A 230 V socket in our coater's side wall feeds the backing pump with 3.3 A. Its terminals are exposed inside the cabinet, where water hoses also run. Cover them so that no finger and no spray from a leak gets in, and so that any water that does get in runs out.

The datum is the socket's axis and the wall's outer face. The wall is 2 mm thick. The socket's round body is 43 mm across and ends 22 mm deep, and its wires leave straight back and need about 12 mm to turn. They pass through a rubber grommet made for an 11 mm hole in a 2 mm wall. The socket's own four M3 screws, on a 38 mm square, come through the wall and end 8 mm deep; they may hold your part too.

The rim of the electrics' chassis lies 36 mm below the axis and 30 mm from the wall's outer face. Quantity: 40 a year.

This is a closed cup round live terminals, wanted 40 times a year. I print it in flame-retardant ABS, which insulates and needs no mould.

Outside it is a 49 mm square, and inside a round bore of 45 mm, which clears the socket's body by 1 mm all round. The four corners stay solid, and that is where the screws arrive. Each has a 4 mm hole, 7 mm deep, for a heat-set M3 insert, because a thread cut in printed plastic would wear. The screws enter by 8 - 2 = 6 mm and don't reach the bottom. The socket's screws thus hold both parts.

The cup's floor is 36 mm from the wall's outer face, which leaves 36 - 22 = 14 mm for the wires to turn. The floor is 2 mm, which fits the grommet's groove, and so are the walls at their thinnest. The lower edge is 24.5 mm below the axis, well above the chassis' rim.

At the lowest point a slot 5 mm wide lets water out. It runs from the wall back to 27 mm from the wall's outer face. A notch of 3 x 2 mm against the wall would be too small: it has 6 mm2, where a drain needs about 20 mm2 and no side under 3 mm, so a drop can bridge it and hold water back in the cup. It would also be in the wrong place: water at the terminals would reach it only through the 1 mm gap under the socket's body, which holds water too. Of the slot's length, 27 - 22 = 5 mm lies open behind the body, which is 5 x 5 = 25 mm2, and a slot 5 mm wide is still too narrow for a finger. It faces the floor, so spray that falls or comes level from the side passes it by. Spray from below could still reach the terminals through it, so no water hose may run under the cup. The drops fall between wall and chassis, 30 - 27 = 3 mm clear of the rim.

The part in build123d (millimetres):

```python
"""Socket shroud. Closes the pump socket's back against fingers and spray, and takes its four screws; z = 0 is the wall's outer face"""

from build123d import *

def corners_of(dx, dy, about=(0, 0)):
    return [(about[0] + i * dx / 2, about[1] + j * dy / 2) for i in (-1, 1) for j in (-1, 1)]


INSERT, INSERT_HOLE = (4, 5), 7  # threaded insert M3: diameter and length; the depth of its hole where it is heat-set
WALL = 2
SOCKET_PITCH = 38
SHROUD_WALL, SOCKET_SHROUD, SOCKET_GROMMET = 2, (49, 38), (7, 11)  # side, and depth from the wall's outer face; bore and hole
CUT, HERE = Mode.SUBTRACT, [(0, 0)]


def outline(*corners):
    """A polygon of (x, y) corners; (x, y, r) is rounded."""
    with BuildSketch() as sketch:
        Polygon(*[c[:2] for c in corners], align=None)
        for x, y, r in (c for c in corners if len(c) == 3):
            fillet(sketch.vertices().sort_by_distance((x, y, 0))[0], r)
    return sketch.sketch


def oblong(w, h, r=0, at=HERE):
    with BuildSketch() as sketch:
        with Locations(*at):
            RectangleRounded(w, h, r) if r else Rectangle(w, h)
    return sketch.sketch


def pad(sketch, z0, z1, on=Plane.XY, mode=Mode.ADD):
    extrude(on.offset(z0) * sketch, z1 - z0, dir=on.z_dir, mode=mode)


def block(x0, x1, y0, y1, z0, z1, mode=Mode.ADD):
    pad(outline((x0, y0), (x1, y0), (x1, y1), (x0, y1)), z0, z1, mode=mode)


def boss(d, z0, z1, at=HERE, on=Plane.XY, mode=Mode.ADD):
    with BuildSketch() as sketch:
        with Locations(*at):
            Circle(d / 2)
    pad(sketch.sketch, z0, z1, on, mode)


def bore(d, z0, z1, at=HERE, on=Plane.XY):
    boss(d, z0, z1, at, on, CUT)


side, depth = SOCKET_SHROUD
with BuildPart() as shroud:
    pad(oblong(side, side, 5), -depth, -WALL)
    bore(side - 2 * SHROUD_WALL, SHROUD_WALL - depth, -WALL)
    bore(INSERT[0], -WALL - INSERT_HOLE, -WALL, corners_of(SOCKET_PITCH, SOCKET_PITCH))
    bore(SOCKET_GROMMET[1], -depth, SHROUD_WALL - depth)
    block(-2.5, 2.5, -side / 2, 0, -27, -WALL, CUT)  # a drain at its lowest point; 5 of its length lie open behind the socket's body

result = shroud.part
```
